Base plate of a slewing upper body, 60 a year. Everything above the slewing ring stands on it. Datum: slew axis, x left, y rearward, in mm.

- Below: ring 600 across, 24 M12 screws on a 555 circle; it needs a flat, centred seat.
- Slew motor at y = 167.5: 80 pilot, four M12 on 96 × 120. Its pinion meshes with the ring, with up to 22 kN at the teeth.
- A 100 spindle passes through the centre; the driver that turns it sits on two M8 at (±40, -85).
- Engine, 152 kg with pump, on four M10 mounts, 340 × 300 round (100, 492).
- Two tanks at (±250, -42), each with four M10 on 150 × 625.
- Counterweight, 110 kg, on four M16 at y = 701, x = ±150 and ±250.
- Welded on top: two arm cheeks, 20 thick, at x = ±70 to ±90 from y = -560 to 294, which bring in the arm's load; also bulkhead, valve stand, battery stops and the posts of the hoods' hinges.
- Battery strap on two M8 at y = -545, x = 114.5 and 335.5; the side covers' brackets on four M8 at x = ±340, y = -428 and 400.
- Tanks and sump drain downward; cooling air leaves at the right rear.
- Covers limit it to x = ±365, and in front to a blunt nose that reaches y = -750 in the middle; the rear panel stands at y = 721.
- Overturning moment 17 kN m; shocks of 5 g.

One thick plate gives the ring its seat and most units their threads, without a separate frame. It is flame-cut from 30 mm S355, drilled and tapped.

Engine and counterweight overhang the ring's screws by 215 and 424 mm. At 5 g that makes 3.9 kN m. Even with the width of the air window deducted, 536 × 30 mm carries it at about 48 MPa.

The ring lies in a groove 2 mm deep whose outer wall, 600 mm across, centres it. Welding distorts the plate, so this groove and the motor's 80 mm seat are cut afterwards in one set-up. That fixes the gear's centre distance. The overturning moment puts 4 × 17 / (24 × 0.555) = 5.1 kN on the most loaded ring screw.

A 120 mm hole passes the spindle. Three 60 mm holes lie under the drain plugs, and a 180 × 250 mm window lets the air out. Two M22 x 1.5 holes over the ring take plugs for inspection. The plate is 716 mm wide and ends at the rear panel.

The model, in build123d:

```python
"""Deck plate."""

import math
from build123d import *

CLEAR = {3: 3.2, 4: 4.5, 6: 6.6, 8: 9, 10: 11, 12: 13.5, 16: 17.5, 20: 22, 22: 22.5}
PLUG = 22
RING_D = 600
RING_BOLTS = 24
RING_INNER_PCD = 455
RING_OUTER_PCD = 555
DECK_GROOVE = (496, RING_D, 2)
MODULE = 5
RING_TEETH = 80
PINION_TEETH = 13
PINION_Y = MODULE * (RING_TEETH - PINION_TEETH) / 2
SLEW_PILOT = 80
SLEW_SCREWS = (96, 120)
DRIVER_SCREWS = 80
DRIVER_SCREW_Y = -85
SPINDLE_HOLE = 120
RING_PORTS = [(RING_INNER_PCD / 2, 60), (198, 125)]  # radius and angle of two plugs in the deck: over the inner ring's screws, and over its teeth
DECK_T = 30
DECK_X = 358
BODY_REAR = 727
DECK_NOSE = [(0, -735), (285, -692, 60), (DECK_X, -560, 60)]
AIR_WINDOW, AIR_WINDOW_AT, DRAIN_HOLE = (180, 250), (-220, 505), 60
PANEL_T = 6
WEIGHT_T = 40
WEIGHT_BOLTS = (-250, -150, 150, 250)
CRANK_Y = 492
MOUNT_AT = 100
MOUNT_GRID = (340, 300)
TANK_X = 250
TANK_Y = -42
TANK_FOOT_SCREWS = (150, 625)
DRAIN_Y = -230
BATTERY = (175, 242, 190)
BATTERY_AT = (225, -513)
STRAP_Y = -545
STRAP_T = 3
STRAP_FOOT = 34
BRACKET_YS = (-428, 400)
BRACKET_BOLT_X = 340


def polar(length, angle):
    return Vector(length, 0).rotate(Axis.Z, angle)


def grid(size, at=(0, 0)):
    """The four corners of a rectangle."""
    return [(at[0] + a * size[0] / 2, at[1] + b * size[1] / 2) for a in (-1, 1) for b in (-1, 1)]


def row(gap, at=(0, 0)):
    """Two spots side by side."""
    return [(at[0] - gap / 2, at[1]), (at[0] + gap / 2, at[1])]


def bolt_circle(d, count, at=(0, 0), start=0.5):
    return [tuple(Vector(*at) + polar(d / 2, 360 * (k + start) / count))[:2] for k in range(count)]


def belt(circles, inset=0):
    """The face inside a belt that runs anticlockwise round circles; a negative radius is a hollow, none a corner."""
    circles = [(Vector(*c[:2]), c[2] - inset if len(c) > 2 else 0) for c in circles]
    runs, edges = [], []
    for (a, ra), (b, rb) in zip(circles, circles[1:] + circles[:1]):
        way = (b - a).normalized().rotate(Axis.Z, math.degrees(math.asin((ra - rb) / (b - a).length)))
        out = Vector(way.Y, -way.X)
        runs.append((a + out * ra, b + out * rb, way))
    for (start, end, way), (following, _, _) in zip(runs, runs[1:] + runs[:1]):
        edges.append(Edge.make_line(start, end))
        if (following - end).length > 1e-6:
            edges.append(Edge.make_tangent_arc(end, way, following))
    face = Face(Wire(edges))
    return face if face.normal_at().Z > 0 else -face


def outline(corners):
    """A polygon with rounded corners."""
    spots, circles = [Vector(*c[:2]) for c in corners], []
    for k, corner in enumerate(corners):
        before, after = (spots[k] - spots[k - 1]).normalized(), (spots[(k + 1) % len(spots)] - spots[k]).normalized()
        radius = math.copysign(corner[2], before.cross(after).Z) if len(corner) > 2 else 0
        centre = spots[k] + (before + after).rotate(Axis.Z, 90) * (radius / (1 + before.dot(after)))
        circles.append((centre.X, centre.Y, radius))
    return belt(circles)


def pad(size, radius, at=(0, 0)):
    """A rectangle with round corners."""
    a, b, c, d = grid(size, at)
    return outline([(*corner, radius) for corner in (a, c, d, b)])


def mirrored(corners):
    """A whole outline from its half at positive x."""
    return corners + [(-c[0], *c[1:]) for c in corners[::-1] if c[0]]


def holes(d, spots, plane=Plane.XY, depth=None):
    """Through holes, or blind ones that go from the plane against its normal."""
    with Locations(*[plane.location * Pos(*spot) for spot in spots]):
        Cylinder(d / 2, depth or 4000, align=(Align.CENTER, Align.CENTER, Align.MAX if depth else Align.CENTER), mode=Mode.SUBTRACT)


def window(face, plane=Plane.XY, reach=100):
    extrude(plane * face, reach, both=True, mode=Mode.SUBTRACT)


def ring_groove(inner, outer, depth, plane):
    """A slewing ring's seat, cut from the plane against its normal."""
    extrude(plane * Face(Wire.make_circle(outer / 2), [Wire.make_circle(inner / 2)]), -depth, mode=Mode.SUBTRACT)


DRIVER_SPOTS = row(DRIVER_SCREWS, (0, DRIVER_SCREW_Y))
PANEL_Y = BODY_REAR - PANEL_T
WEIGHT_Y = PANEL_Y - WEIGHT_T / 2
MOUNTS = grid(MOUNT_GRID, (MOUNT_AT, CRANK_Y))
STRAP_SCREWS = BATTERY[0] + 2 * STRAP_T + STRAP_FOOT + 6
PORT_SPOTS = [tuple(polar(*port))[:2] for port in RING_PORTS]


def deck_blank():
    """The finished plate but for the ring's groove. For welding, the motor's hole is cut to 74 only, and bored to 80 afterwards."""
    with BuildPart() as part:
        extrude(outline(mirrored([(*DECK_NOSE[0], 500), *DECK_NOSE[1:], (DECK_X, PANEL_Y, 5)])), DECK_T)
        holes(SPINDLE_HOLE, [(0, 0)])
        holes(SLEW_PILOT, [(0, PINION_Y)])
        holes(CLEAR[12], bolt_circle(RING_OUTER_PCD, RING_BOLTS))
        holes(CLEAR[16], [(x, WEIGHT_Y) for x in WEIGHT_BOLTS])
        holes(12, grid(SLEW_SCREWS, (0, PINION_Y)))
        holes(10, MOUNTS + grid(TANK_FOOT_SCREWS, (TANK_X, TANK_Y)) + grid(TANK_FOOT_SCREWS, (-TANK_X, TANK_Y)))
        holes(PLUG, PORT_SPOTS)
        holes(DRAIN_HOLE, [*row(2 * TANK_X, (0, TANK_Y + DRAIN_Y)), (MOUNT_AT, CRANK_Y)])  # under the drain plugs of the tanks and the sump
        window(pad(AIR_WINDOW, 40, AIR_WINDOW_AT))
        holes(8, DRIVER_SPOTS + row(STRAP_SCREWS, (BATTERY_AT[0], STRAP_Y)) + [spot for y in BRACKET_YS for spot in row(2 * BRACKET_BOLT_X, (0, y))])
    return part.part


with BuildPart() as part:
    add(deck_blank())
    ring_groove(*DECK_GROOVE, -Plane.XY)

result = part.part
```
